A valve cabinet on a lifting machine is opened for setting and repair. Its door needs the following. Positions are from the middle of the door, seen from the front.

- Cabinet front: 370 mm wide and 560 mm high, with the door standing 2 mm off it.
- Hinges: two, welded to the left edge, 223 mm above and below the middle. Together they carry 18 kg.
- Lock: a quarter-turn barrel, 19 mm in diameter with flats 16 mm apart, 112 mm to the right at mid-height. Its tongue turns 21.5 mm behind the door's front, and must catch behind a 1.5 mm thick lip of the cabinet.
- The lock must not spin in the door.
- Dusty hall; the door swings with the machine and must not rattle or bend.
- 150 a year.

The lock settles the depth. Its tongue turns 21.5 mm back; taking off the 1.5 mm lip and the 2 mm gap leaves a door 18 mm deep. So the door is a shallow pan with four 18 mm flanges, which also stiffen it and give the hinges an edge to be welded to.

I cut it from 1.5 mm DC01 sheet and fold it. The flanges stop short of each other at the corners, so all four fold without colliding and the corners need no welding. The front matches the cabinet at 370 × 560 mm. The door weighs about 2.8 kg, far below what the hinges carry.

The lock's hole is 19.2 mm round with flats 16.2 mm apart, so the barrel can't turn when the knob does. Paint protects the thin sheet.

The bare sheet alone wouldn't keep dust out and could rattle: the 2 mm gap round it and its four corners are open, and nothing presses it against the tongue. So a strip of soft polyurethane foam, 15 mm wide and 25 mm thick, is glued inside along all four flanges after painting, and butted at the corners; the closed door squeezes it to 18 - 1.5 + 2 = 18.5 mm against the cabinet's lips. Those lips are 25 mm wide and run only down the two sides, so I ask the cabinet's designer for the same lips along its top and bottom, flush with the side lips and welded to them at the ends. Without them the foam has nothing to bear on there, and dust still gets in.

CAD program (CadQuery, mm):

```python
"""Head box door."""

import cadquery as cq

HEAD_BOX = (370, 556, 180)
HEAD_LOCK = (112, 85)
SHEET_T = 1.5
SHEET_R = 1.5
LID_T = 2
DOOR_DEEP = 18


def channel(plane, across, length):
    half, bend = across / 2, SHEET_R + SHEET_T
    return (
        cq.Workplane(plane)
        .moveTo(-half, DOOR_DEEP)
        .vLineTo(bend)
        .tangentArcPoint((bend, -bend))
        .hLineTo(half - bend)
        .tangentArcPoint((bend, bend))
        .vLineTo(DOOR_DEEP)
        .hLine(-SHEET_T)
        .vLineTo(bend)
        .tangentArcPoint((-SHEET_R, -SHEET_R))
        .hLineTo(bend - half)
        .tangentArcPoint((-SHEET_R, SHEET_R))
        .vLineTo(DOOR_DEEP)
        .close()
        .extrude(length / 2, both=True)
    )


LOCK_D, LOCK_FLATS, DOOR_RELIEF = 19, 16, 0.5


def box_door(size, lock_x):
    """A shallow pan: its front lies on z = 0 and its four flanges stand up."""
    wide, high, bend = size[0], size[1] + 2 * LID_T, SHEET_R + SHEET_T
    short = 2 * (bend + DOOR_RELIEF)
    door = channel("XZ", wide, high - short).union(channel("YZ", high, wide - short))
    lock = (
        cq.Workplane("XY")
        .moveTo(lock_x, 0)
        .circle(LOCK_D / 2 + 0.1)
        .extrude(SHEET_T)
        .intersect(
            cq.Workplane("XY")
            .moveTo(lock_x, 0)
            .rect(2 * LOCK_D, LOCK_FLATS + 0.2)
            .extrude(SHEET_T)
        )
    )
    return door.cut(lock)


def make_head_box_door():
    """After painting, a foam strip 15 wide and 25 thick is glued inside along the flanges."""
    return box_door(HEAD_BOX, HEAD_LOCK[0])


result = make_head_box_door()
```
